A cam lever clamps a drone's folding arm open. Its cam pushes on this replaceable seat, which protects the aluminium arm socket. Coordinates lie in the lever's plane: x along the arm, y across it, z along the cam's axis.
- Socket: flat seat at x = 30, from y = -50.5 inward. Two M3 x 12 screws come through it at y = -38.5, z = ±11, and reach x = 35.
- Cam: hard-anodised aluminium, radius 11.5, 36 wide, centred at (46.5, -44.4) when shut. It must turn about that centre through 80° and not roll away.
- A pull link in a 7 mm sleeve runs along x at y = -44, z = 0, and swings out toward -y.
- Push: 3.2 kN, at every opening and closing, by hand.
- Outdoors, wet and gritty, with no regular greasing.
- 400 a year.

The cam has to turn in place under 3.2 kN, so the seat is a cradle rather than a flat. Its outer part has the cam's own 11.5 mm radius. Toward the socket the face is eased to 16 mm.

I mill it from 303 stainless, which stands the wet, and give it a baked PTFE film in place of grease. The cradle is 36 mm wide like the cam, less a 7.4 mm slot that is open on the outer side, so the link can swing out. The close-fitting band is about 5 mm high, from y = -49 to -44. Spread evenly over it, the push would give only 3,200 / (28.6 × 5) = 22 MPa. But the link pulls along y = -44, at the band's inner edge, and as the lever closes, friction shifts the cam onto the eased face. There it bears almost on a line. With 3,200 / 28.6 = 112 N per mm of width, a relative radius of 11.5 × 16 / 4.5 = 41 mm and a joint modulus of 58 GPa for aluminium on steel, Hertz's formula gives a peak of √(112 × 58,000 / (π × 41)) = 225 MPa. The metals stand that. The film's life at that pressure is to be tested.

At the bottom of the cradle 5 mm of steel stands behind the cam. The two M3 threads go right through, where the metal is 6 mm thick.

The part in build123d (millimetres):

```python
"""Cam saddle. It cradles the cam, so that this turns in place and can't roll out; toward the socket its face is eased."""

import math
from build123d import *

LINK_PIN = (4, -44)
LEVER_PIN = (50, -44)
LINK_SLOT = 7.4
LINK_SLEEVE = (6.2, 7, 31)
CAM_R = 11.5
CAM_THROW = 3.5
PAST_CENTRE = 7
SADDLE_X, SADDLE_Y, SADDLE_R, SADDLE_SCREWS = (30, 36), (-50.5, -35), 16, [(-38.5, z) for z in (-11, 11)]
LEVER_W = 36
DOWN = (Align.CENTER, Align.CENTER, Align.MAX)
CUT, KEEP = Mode.SUBTRACT, Mode.INTERSECT


def sin(a):
    return math.sin(math.radians(a))


def cos(a):
    return math.cos(math.radians(a))


def tan(a):
    return math.tan(math.radians(a))


def polar(r, a):
    return r * cos(a), r * sin(a)


def at(x, y, z, up=(0, 0, 1)):
    """A place whose z axis points along up."""
    return Location(Plane((x, y, z), x_dir=(0, 1, 0) if abs(Vector(up).normalized().X) > 0.99 else Vector(1, 0, 0).project_to_plane(Plane((0, 0, 0), z_dir=up)), z_dir=up))


def face_of(corners):
    """A face from corners (arrive, middle, leave) that are joined by straight lines."""
    edges = []
    for (a, middle, b), (c, _, _) in zip(corners, corners[1:] + corners[:1]):
        if (b - a).length > 1e-6:
            edges.append(Edge.make_three_point_arc(a, middle, b))
        if (c - b).length > 1e-6:
            edges.append(Edge.make_line(b, c))
    face = Face(Wire(edges))
    return face if face.normal_at().Z > 0 else -face


def outline(points):
    """A polygon through (x, y) or (x, y, corner radius)."""
    corners = []
    for before, here, after in zip(points[-1:] + points[:-1], points, points[1:] + points[:1]):
        p, r = Vector(here[:2]), here[2] if len(here) > 2 else 0
        u, v = (Vector(before[:2]) - p).normalized(), (Vector(after[:2]) - p).normalized()
        half = u.get_angle(v) / 2
        corners.append((p + u * r / tan(half), p + (u + v).normalized() * (r / sin(half) - r), p + v * r / tan(half)) if r else (p, p, p))
    return face_of(corners)


def holes(places, d, depth):
    """Holes down each place's z axis."""
    with Locations(*places):
        Cylinder(d / 2, depth, align=DOWN, mode=CUT)


def block(x, y, z, mode=Mode.ADD):
    """A box between two x, two y and two z."""
    with Locations((sum(x) / 2, sum(y) / 2, sum(z) / 2)):
        Box(abs(x[1] - x[0]), abs(y[1] - y[0]), abs(z[1] - z[0]), mode=mode)


def span(size, middle=0):
    return middle - size / 2, middle + size / 2


X = Vector(1, 0, 0)
CAM = tuple(p - d for p, d in zip(LEVER_PIN, polar(CAM_THROW, PAST_CENTRE)))
LINK_STOP = LINK_PIN[1] + LINK_SLEEVE[1] / 2 + 0.05

(back, lip), (outer, inner) = SADDLE_X, SADDLE_Y
with BuildPart() as saddle:
    with BuildSketch():
        add(outline([(back, inner), (back, outer), (lip, outer), (lip, LEVER_PIN[1]), (lip + 3, inner)]))
        with Locations(CAM):
            Circle(CAM_R, mode=CUT)
        with BuildSketch(mode=CUT):
            with Locations((CAM[0] - CAM_R + SADDLE_R, LEVER_PIN[1])):
                Circle(SADDLE_R)
                Rectangle(2 * SADDLE_R, SADDLE_R, align=(Align.CENTER, Align.MIN), mode=KEEP)
    extrude(amount=LEVER_W / 2, both=True)
    block((0, 50), (-60, LINK_STOP + 0.3), span(LINK_SLOT), CUT)
    holes([at(back, y, z, -X) for y, z in SADDLE_SCREWS], 3, 12)

result = saddle.part
```
